This plate closes the gear room of a robot's shoulder drive and holds everything in its motor that stands still: a stator with a 62 mm bore, 24 mm long with 2 mm end turns, a 12 × 21 × 7 mm rotor bearing flush with the gear side, and a brake 56 mm across and 21 mm long with three M3 threads on a 40 mm circle. It centres in the gear housing's 86 mm bore and lies between housing and motor cup, both 110 mm across, where four M3 screws pass on a 102 mm circle at 45, 135, 225 and 310°. They clamp its gear side against the ring gear, with a hardened thrust washer between, 0.5 mm thick, 16 mm in the bore and 85.7 mm across, so the flange stays 0.2 mm clear of the housing. The stator pushes back with 3.5 N m and gives off 15 W that must reach the housing, the brake's lead must get out to the motor's windings, and 120 plates are needed a year.

Bearing, stator and housing must share one axis, so all their seats are turned on one piece. Aluminium 6061-T6 also leads the stator's heat out to the rim and the motor cup, and through thrust washer and ring gear into the housing.

A 3 mm flange carries the case screws, and a spigot 1.5 mm high centres in the housing. Behind it a hub 61.9 mm across takes the stator, bonded over its whole length. A shoulder 3 mm from the flange leaves the end turns 1 mm of air.

The hub is hollow, so the brake sits inside the stator and adds no length. The 57 mm pocket leaves a wall of about 2.5 mm. Its floor is 9 mm thick: 7 mm for the bearing and a 2 mm lip behind it.

The brake's screws are countersunk from the gear side, which stays flat. A 4 mm hole meets a 2 mm one from the side and leads the brake's wires out. The 4 mm hole runs through to the gear side, so it is potted in silicone round the wires, and the thrust washer covers it. The screw at 310° lets the plate go on one way only.

The part in CadQuery (millimetres):

```python
"""Shoulder stator plate."""

import math
import cadquery as cq

CLEAR = {2: 2.4, 2.5: 2.9, 3: 3.4, 4: 4.5, 5: 5.5, 6: 6.6, 8: 9, 10: 11, 12: 13.5}
LEAD_IN = 0.4
PILOT_PLAY = 0.04
BOND_GAP = 0.06
ROTOR_BEARING = (12, 21, 7)
THIN_RING_TIGHT = 0.01
SPIGOT = 1.5
BRAKE_SEAT = 9
CASE_ANGLES = (45, 135, 225, 310)  # one screw is out of step, so that plate and cup go on one way only

plate_d = 110
bearing = (70, 86, 8)
flange = 3
stack, neck, end_turn = 24, 1, 2
stator_bore = 62
brake_d, brake_pcd, brake_lead = 56, 40, 25.5
lead_holes = (4, 2)
case = (3, 102)

# z = 0 is the face of the stator plate, and the rotor lies below
rim = -SPIGOT - flange
core = rim - neck - end_turn
end = core - stack

spigot = (bearing[1] - PILOT_PLAY) / 2
hub = (stator_bore - BOND_GAP) / 2
seat = (ROTOR_BEARING[1] - THIN_RING_TIGHT) / 2
pocket = (brake_d + 1) / 2

case_spots = [
    (case[1] / 2 * math.cos(math.radians(angle)), case[1] / 2 * math.sin(math.radians(angle)))
    for angle in CASE_ANGLES
]

part = (
    cq.Workplane("XZ")
    .polyline([
        (seat, 0), (spigot, 0), (spigot, -SPIGOT), (plate_d / 2, -SPIGOT),
        (plate_d / 2, rim), (hub + 1.5, rim), (hub + 1.5, core), (hub, core),
        (hub, end), (pocket, end), (pocket, -BRAKE_SEAT), (9, -BRAKE_SEAT),
        (9, -ROTOR_BEARING[2]), (seat, -ROTOR_BEARING[2]),
    ])
    .close()
    .revolve(360, (0, 0, 0), (0, 1, 0))
    .faces(">Z").edges().chamfer(LEAD_IN)
    .faces("<Z").edges().chamfer(LEAD_IN)
)

part = (
    part.copyWorkplane(cq.Workplane("XY", origin=(0, 0, -SPIGOT)))
    .pushPoints(case_spots)
    .hole(CLEAR[case[0]], flange)
)

part = (
    part.copyWorkplane(cq.Workplane("XY"))
    .polarArray(brake_pcd / 2, 60, 360, 3)
    .cskHole(CLEAR[3], 2 * 1.12 * 3, 90)
)

# the way of the brake's lead
part = (
    part.copyWorkplane(cq.Workplane("XY"))
    .pushPoints([(0, -brake_lead)])
    .hole(lead_holes[0], BRAKE_SEAT)
)
side_hole = (
    cq.Workplane("XZ", origin=(0, -(hub + 1.5), (rim + core) / 2))
    .circle(lead_holes[1] / 2)
    .extrude(-(hub + 1.5 - brake_lead))
)

result = part.cut(side_hole)
```
